When a short circuit pulls up the magnet core of a breaker pole by 2.6 mm, this part must first free the latch and then, in the last 0.55 mm, knock the contacts apart, and it must insulate, since the open contacts stand at different voltages. With the breaker on, and measured from the core's top face at rest, the core has a 1.72 mm socket between 3.6 and 7 mm below, a fixed core with a 2 mm bore ends 10.3 mm above, the latch's underside lies 12.4 mm above and 1.2 to 3 mm to one side of the axis, and the contact arm 17.85 mm above, on the axis. The latch needs about 0.8 mm of lift, the arm resists with about 15 N (5 N at the contacts, three times as far from the pivot), a spring of 2.2 mm inside diameter surrounds the lower end, and 1.5 million are made a year.

Two things have to happen in order, so the rod has two working faces at different heights: a collar for the latch and a tip for the contact arm.

- **Collar:** its top is 11.5 mm above the core, so it meets the latch after 0.9 mm and has freed it at about 1.7. It is 6 mm across to reach under the latch, which lies beside the rod, and 1 mm thick, which leaves 0.2 mm over the fixed core.
- **Tip:** 15.8 mm above the core, it meets the arm after 2.05 mm, when the latch is already free. It tapers to 1.4 mm, where 15 N gives 15 / 1.54 = 10 MPa.
- **Shank:** 1.8 mm slides in the 2 mm bore and presses into the core's socket. The rod goes in from above and the core from below, since the collar can't pass the bore.
- **Material:** glass-filled nylon, injection moulded, insulates and takes the blow. A steel rod would bridge the open contacts.

The model, in build123d:

```python
"""Push rod. Z runs up from its lower end, which sits 7 mm below the core's top face."""

from build123d import *

ROD_D, ROD_L, ROD_TIP_D, ROD_COLLAR_D, ROD_COLLAR = 1.8, 22.8, 1.4, 6, (17.5, 18.5)


def shape(*corners, radius=0, mode=Mode.ADD):
    with BuildLine(mode=Mode.PRIVATE) as rim:
        FilletPolyline(*corners, radius=radius, close=True) if radius else Polyline(*corners, close=True)
    make_face(rim.edges(), mode=mode)


def turned(profile):
    with BuildSketch(Plane.XZ, mode=Mode.PRIVATE) as half:
        shape(*profile)
    revolve(half.sketch, Axis.Z)


r, rim, (under, over) = ROD_D / 2, ROD_COLLAR_D / 2, ROD_COLLAR
with BuildPart() as rod:
    turned([(0, 0), (r - 0.2, 0), (r, 0.3), (r, under), (rim, under), (rim, over), (r, over), (ROD_TIP_D / 2, ROD_L), (0, ROD_L)])

result = rod.part
```
